Design the hollow motor shaft of a robot joint. It turns at 3,030 rpm and drives a strain wave gear. Positions in mm from its front end:
- 0 to 5 and 64 to 69: bearings 6803 (17 mm bore), pressed on.
- 5 to 14.5: the gear's cam, bore 18, with a flat key 8.59 from the axis (5.8 to 12.5). It slides on from the front and needs a stop at 14.5.
- 31 to 35: a lip seal for Ø20.
- 41 to 59: the magnet rotor, bore 19.04, bonded, fitted from the rear.
- From 70: brake plates of 17.15 bore, keyed by two flats 15.55 apart, and a 17 mm DIN 471 circlip at 75.7.
- 77.2 to 81.2: an encoder ring, bore 17.

A Ø12 tube that turns slowly with the joint's output runs through the middle. Torque is 0.85 Nm from the motor and up to 1.2 Nm from the brake. 6,000 a year.

Bearings, a seal lip and keyed plates all work directly on this shaft, so it is 42CrMo4: turned, milled, hardened and ground.

The thickest point is a Ø21 collar that locates the rotor. From there the diameters fall both ways, so each part slides on from its own end: 20, 17.98 and 17.01 mm to the front; 19, 17.01 and 16.98 mm to the rear. The step at 14.5 mm stops the cam. A short cone leads the cam from the bearing's journal onto its seat, where a milled flat meets the key.

The 13 mm bore clears the inner tube by 0.5 mm all round. Two flats 15.4 mm apart drive the brake plates and leave a 1.2 mm wall. That is ample: 1.2 Nm causes about 3 MPa of shear there.

CAD program (OpenSCAD, mm):

```openscad
// Large rotor shaft. It lies along Z, with its front end at z = -59 and its rear end at z = 22.2.

$fn = 96;

GROUND_FIT = 0.02;
LEAD_IN = 0.4;
BEARING_WIDTH = 5;
CAM_PROUD = 0.2;
SHAFT_FLAT = 0.45;
SEAL_PLATE = 4.5;
STAR = 1.5;
SPACER = 1;
CLUTCH_PLATE = 0.8;
LINING = 0.5;
SHIM = 0.3;
CIRCLIP = 1;
CLUTCH_ROOM = 8.2;
CLUTCH_FLAT = 0.8;
ENCODER_RING = 4;
REAR_CHAMFER = 0.3;
EPS = 0.1;

// Origin where barrel and neck cross, +Z toward the cap, +X along the neck.
out = 66;  // to the face of the output flange
gear_length = 26.5;
spline_width = 6.5;
flange = 12;
stack = 18;
winding = 4;
journal = 17;
disc_fitted = 0.65;  // fitted height of one of the clutch's disc springs

groove_dia = 16.2;  // DIN 471
clutch_flats = journal - 2 * CLUTCH_FLAT;
cam_bore = journal + 1;
seal_land = journal + 3;
shaft_dia = journal + 2;

z_spline = flange - out;
z_cam = z_spline + spline_width + 3;
z_web = z_spline + gear_length;
z_stack = z_web + SEAL_PLATE + 1 + winding;
z_stack_top = z_stack + stack;
z_bearing = z_stack_top + winding + 1;
z_spacer = z_bearing + BEARING_WIDTH;
z_flats = z_spacer + SPACER / 2;
z_star = z_spacer + SPACER + CLUTCH_PLATE + LINING;
z_discs = z_star + STAR + LINING + CLUTCH_PLATE;
z_circlip = z_discs + 2 * disc_fitted + SHIM;
z_motor_ring = z_spacer + CLUTCH_ROOM;

foot = z_spline - BEARING_WIDTH;
end = z_motor_ring + ENCODER_RING;

// A round piece from its half section, a list of (diameter, z).
module turned(corners) {
    rotate_extrude()
        polygon([for (c = corners) [c[0] / 2, c[1]]]);
}

module ring(bore, dia, z0, z1) {
    turned([[bore, z0], [dia, z0], [dia, z1], [bore, z1]]);
}

// Front journal, cam seat, seal land, collar, rotor seat, rear journal, and the seat of clutch and encoder.
module rotor_shaft_blank() {
    fit = journal + 0.01;
    cam = cam_bore - GROUND_FIT;
    seat = journal - GROUND_FIT;
    step = z_spline + CAM_PROUD;
    collar = shaft_dia + 2;
    bore = journal - 4;

    turned([
        [bore, foot],
        [fit - 2 * LEAD_IN, foot], [fit, foot + LEAD_IN],
        [fit, step],
        [cam, step + 2 * LEAD_IN],
        [cam, z_cam],
        [seal_land - 2 * LEAD_IN, z_cam], [seal_land, z_cam + LEAD_IN],
        [seal_land, z_stack - 2],
        [collar, z_stack - 2],
        [collar, z_stack],
        [shaft_dia, z_stack],
        [shaft_dia, z_bearing - REAR_CHAMFER], [shaft_dia - 2 * REAR_CHAMFER, z_bearing],
        [fit, z_bearing],
        [fit, z_spacer],
        [seat, z_flats],
        [seat, end - REAR_CHAMFER], [seat - 2 * REAR_CHAMFER, end],
        [bore, end]
    ]);
}

module two_flats(across, z0, z1) {
    for (side = [1, -1])
        translate([0, side * (across / 2 + 1), (z0 + z1) / 2])
            cube([across, 2, z1 - z0], center = true);
}

difference() {
    rotor_shaft_blank();

    ring(groove_dia, shaft_dia, z_circlip - 0.1, z_circlip + CIRCLIP);  // DIN 471

    // the flat that drives the wave generator
    translate([cam_bore / 2 - SHAFT_FLAT, -journal / 2, z_spline])
        cube([2, journal, spline_width + 2]);

    two_flats(clutch_flats, z_flats, end + EPS);  // they drive the clutch plates
}
```
